Closes the bottom of a turntable's bearing housing and carries what hangs below. Heights in mm from the housing's end face, down negative. Needed: 60 a year.

1. Housing: 104 across, recess 80 x 3, four M5 threads on 92, at 45° to the front. The joint is bedded on sealant.
2. Inside turn a tab washer of 69 and a locknut of 65, down to −11.3.
3. The shaft is 38 there. A bought seal, 38 x 62 x 7, must keep grease in.
4. A brake carrier bolts on at −22 with the same four screws and centres in its recess of 66. It brings 32 N m of braking torque and about 5 kg of brake.
5. A rubber ring on the shaft turns below, its top at −26.
6. Spent grease must run off by itself toward the front, through an R1/4 pipe.

Every mating face is round and on one axis, so the cap is turned from a slice of C45, then drilled and blackened.

A 72 mm room clears the washer by 1.5 mm all round, and its floor lies 3.7 mm under the nut. The seal is pressed into a seat in that floor and stands on a lip, so grease cannot push it out. A 2.5 mm spigot above centres the cap in the housing. Another below centres the carrier and stays 1.5 mm off the rubber ring.

The drain decides where the pipe goes. Its tapped hole is centred 11 mm above the underside, so its edge reaches 1.9 mm below the room's floor. The pipe's 9 mm bore reaches 0.5 mm below it, so what flows leaves the floor, and a puddle 1.4 mm deep stays in the hole. Stiff grease moves on only when fresh grease pushes it, so it misses point 6: it does not run off by itself. The greasing must change to make up for that: pump each time until grease comes out of the pipe.

Four 5.5 mm holes pass the long screws. The braking torque puts 32 / (4 × 0.046) = 174 N on each, which their clamping holds by friction.

CAD program (CadQuery, mm):

```python
"""Lower cap. z = 0 is its underside, where the carrier bears, 22 below the housing's end face; the front is toward -y."""

import math
import cadquery as cq

SPIGOT_FIT = 0.12
LOWER_SEAL = (38, 62, 7)
HOUSING_D = 104
SPIGOT_SEAT = (80, 3)
LOWER_CAP_H, LOWER_CAP_SPIGOT, LOWER_CAP_PCD, NUT_ROOM = 22, 2.5, 92, 72
GUTTER_D = 66
G_QUARTER = 13.157  # ISO 228 pipe threads
DRAIN_PIPE = (G_QUARTER, 9, 60, 10)
DRAIN_Z = 11
PIPE_BREAK = 0.8
PITCH = {G_QUARTER: 1.337}
TAP_DRILL = {G_QUARTER: 11.8}
CLEAR = {5: 5.5}


def chamfered(points):
    """A closed outline; a third number chamfers that corner."""
    out = []
    for k, (a, b, *size) in enumerate(points):
        for other in (points[k - 1], points[(k + 1) % len(points)]) if size else ():
            far = math.hypot(other[0] - a, other[1] - b)
            out.append((a + (other[0] - a) * size[0] / far, b + (other[1] - b) * size[0] / far))
        if not size:
            out.append((a, b))
    return out


def pipe_hole(pipe, outside, inside, z):
    """A tapped hole toward the front, from a round wall into the room within."""
    core, depth = TAP_DRILL[pipe[0]], (outside - inside) / 2 + PIPE_BREAK
    thread = pipe[3] + 2 * PITCH[pipe[0]]
    return (
        cq.Workplane("XY", origin=(0, -outside / 2, z))
        .polyline([
            (0, 0),
            (pipe[0] / 2, 0),
            (pipe[0] / 2, thread),
            (core / 2, thread),
            (core / 2, depth),
            (0, depth + 0.3 * core),  # the drill's point
        ])
        .close()
        .revolve(360, (0, 0), (0, 1))
    )


spigot, seal, lip, pilot = (SPIGOT_SEAT[0] - SPIGOT_FIT) / 2, LOWER_SEAL[1] / 2, LOWER_SEAL[0] / 2 + 1, (GUTTER_D - SPIGOT_FIT) / 2
floor, top = LOWER_SEAL[2], LOWER_CAP_H + LOWER_CAP_SPIGOT

cap = (
    cq.Workplane("XZ")
    .polyline(chamfered([
        (lip, -LOWER_CAP_SPIGOT),
        (pilot, -LOWER_CAP_SPIGOT, 0.6),
        (pilot, 0),
        (HOUSING_D / 2, 0, 0.5),
        (HOUSING_D / 2, LOWER_CAP_H, 0.5),
        (spigot, LOWER_CAP_H),
        (spigot, top, 0.6),
        (NUT_ROOM / 2, top, 0.5),
        (NUT_ROOM / 2, floor),
        (seal, floor, 0.8),
        (seal, 0),
        (lip, 0),
    ]))
    .close()
    .revolve(360, (0, 0), (0, 1))
)

screw_holes = (
    cq.Workplane("XY")
    .polarArray(LOWER_CAP_PCD / 2, 45, 360, 4)
    .circle(CLEAR[5] / 2)
    .extrude(50)
)

result = cap.cut(screw_holes).cut(pipe_hole(DRAIN_PIPE, HOUSING_D, NUT_ROOM, DRAIN_Z))
```
